Design the piece that tensions one finger cord in a prosthetic hand. It runs in a square pocket, 6.6 mm wide and 21.5 mm deep, open at the front. Take the pocket's floor as datum. A countersunk wood screw, 3.5 × 25 mm, comes through the floor on the pocket's centre line and reaches 21.6 mm in. A fitter turns it to move the piece from the floor to 11 mm ahead of it, and the setting must hold without a lock. The piece must not turn with the screw.

The cord is 1 mm thick and leaves forward. It has to be tied on in front of the pocket at every setting, and pulls with up to 60 N. There is free room for 45 mm ahead of the floor. Each hand takes five, so we need 750 a year.

A square nut does it: the pocket stops it turning, and the screw forms its own thread. It is 6 mm square, with 0.3 mm of play a side, and printed solid in PLA. It prints lying down, so the cord pulls along the layers.

The length follows from the screw and the knot. A 3 mm pilot hole 23 mm deep takes the full 21.6 mm of screw when the slider sits on the floor. At the forward end 10.6 mm is still inside. About 3.5 mm of that is point, thinner than the pilot, so some 7 mm of thread grips, which is twice the screw's diameter and enough for 60 N. Then come 2.4 mm of wall, a 2.2 mm eye for the cord and 2.4 mm ahead of it, 30 mm in all. Even fully back, the eye stands 3.9 mm clear of the pocket.

The eye is the weakest section, with about 22 mm² left, so 60 N gives 2.7 MPa. Both its mouths are countersunk so that they don't cut the cord. The edges have 0.4 mm chamfers.

CAD program (CadQuery, mm):

```python
"""Slider. A square nut, along X from its rear face, with an eye for the cord."""

import cadquery as cq

SCREW_D = 3.5
PILOT_D = 3  # 0.85 of the screw, which forms its thread without splitting the slider
PILOT_DEPTH = 23
SLIDER = 6
SLIDER_LENGTH = 30
SLIDER_CHAMFER = 0.4
EYE_D = 2.2
EYE_FROM_END = 3.5

slider = (
    cq.Workplane("XY")
    .box(SLIDER_LENGTH, SLIDER, SLIDER, centered=(False, True, True))
    .edges()
    .chamfer(SLIDER_CHAMFER)
    .faces("<X")
    .workplane(origin=(0, 0, 0))
    .cskHole(PILOT_D, SCREW_D, 90, PILOT_DEPTH)
)
for side in (">Z", "<Z"):
    slider = (
        slider.faces(side)
        .workplane(origin=(SLIDER_LENGTH - EYE_FROM_END, 0, 0))
        .cskHole(EYE_D, EYE_D + 2 * SLIDER_CHAMFER, 90, SLIDER / 2)
    )

result = slider
```
